- Covers the flight controller board of a drone; 300 needed each year.
- Datum: centre of the board's upper face, z up.
- Board: 64 x 56 mm, holes at (±28, ±24). Parts stand up to 5 mm high.
- Lower case: 69 x 61 mm outside, with its rim level with the board's upper face. It takes 2.2 mm tapping screws, 16 mm long, through the board; 8.6 mm of board and post lie below the datum.
- Plugs enter from the sides, at 1.25 mm pitch. Edge y = 28: 5 pins at x = -2, 6 at x = 16. Edge y = -28: 9 pins at x = 0, micro USB at x = 17. Edge x = -32: 6 pins at y = 0. Edge x = 32: 3 pins at y = -2, 4 at y = 12.
- A barometer on the board needs outside air.
- Dry, vibrating.

The seven openings run out at the rim, so a mould could form them without slides, but it is still a lot of tooling for 300 lids a year. Printed in PA12 powder, they need none.

The lid repeats the case's 69 x 61 mm outline with 2 mm walls. It is 8 mm high: 6 mm of room over 5 mm parts, and a 2 mm roof. Four posts of 5.5 mm reach down to the board at its holes, so that the screws clamp lid, board and case together. The lid's rim stops 1 mm short of the posts' ends all round. If it ended level with them, then with the 1.6 mm board 0.16 mm thin and the step from rim to posts 0.2 mm out in both lid and case, the rims would meet first and leave the board almost 0.6 mm of play to rattle in. With the 1 mm, at least 0.4 mm stays open between the rims, and the posts always clamp the board. The screws pass 2.5 mm holes and have about 8 mm left below the lid.

Each socket's window reaches 5.5 mm above the board, and its width allows 1.25 mm per pin and 5.5 mm more for the plug's housing. Between the nine-pin window and the USB window 2.6 mm of wall remain, the narrowest place. The windows also let air in for the barometer.

CAD program (build123d, mm):

```python
"""Controller lid."""

from collections import namedtuple
from build123d import *

Bore = namedtuple("Bore", "at along d depth tapped", defaults=[False])
UP = (0, 0, 1)
QUARTERS = [(1, -1), (-1, -1), (1, 1), (-1, 1)]
FC_BOARD = (64, 56)
FC_SCREWS = [(a * 28, b * 24) for a, b in QUARTERS]
FC_CASE = (69, 61)
FC_WALL = 2
FC_LID_H = 8
FC_RIM_GAP = 1  # the rim stays clear of the case's, so that the posts clamp the board
FC_SOCKETS = {"J1": (90, 2, 5), "J2": (270, 0, 9), "J3": (180, 0, 6), "J4": (0, -2, 3), "J5": (0, 12, 4), "J6": (90, -16, 6)}
FC_USB = Rot(0, 0, 270) * Pos(FC_BOARD[1] / 2, 17)  # micro USB service port


def rod(at, along, d, length):
    return Solid.make_cylinder(d / 2, length, Plane(at, z_dir=along))


def drill(bores):
    add([rod(b.at, b.along, b.d, b.depth) for b in bores], mode=Mode.SUBTRACT)


def case_half(height, room_from, room_h):
    with BuildPart() as half:
        with BuildSketch():
            RectangleRounded(*FC_CASE, 3)
        extrude(amount=height)
        with BuildSketch(Plane.XY.offset(room_from)):
            RectangleRounded(FC_CASE[0] - 2 * FC_WALL, FC_CASE[1] - 2 * FC_WALL, 1)
        extrude(amount=room_h, mode=Mode.SUBTRACT)
    return half.part


def fc_socket_place(ref):
    """On the board's edge, X out of the socket."""
    angle, along, pins = FC_SOCKETS[ref]
    return Rot(0, 0, angle) * Pos(FC_BOARD[angle % 180 // 90] / 2, along)


with BuildPart() as lid:
    add(case_half(FC_LID_H, 0, FC_LID_H - FC_WALL))
    chamfer(lid.edges().group_by(Axis.Z)[-1], 0.8)
    split(bisect_by=Plane.XY.offset(FC_RIM_GAP))
    add([rod((*p, 0), UP, 5.5, FC_LID_H - 1) for p in FC_SCREWS])
    for ref, (angle, along, pins) in FC_SOCKETS.items():
        with Locations(fc_socket_place(ref)):
            Box(8, 1.25 * pins + 5.5, 11, mode=Mode.SUBTRACT)
    with Locations(FC_USB):
        Box(8, 12, 11, mode=Mode.SUBTRACT)
    drill([Bore((*p, 0), UP, 2.5, FC_LID_H) for p in FC_SCREWS])

result = lid.part
```
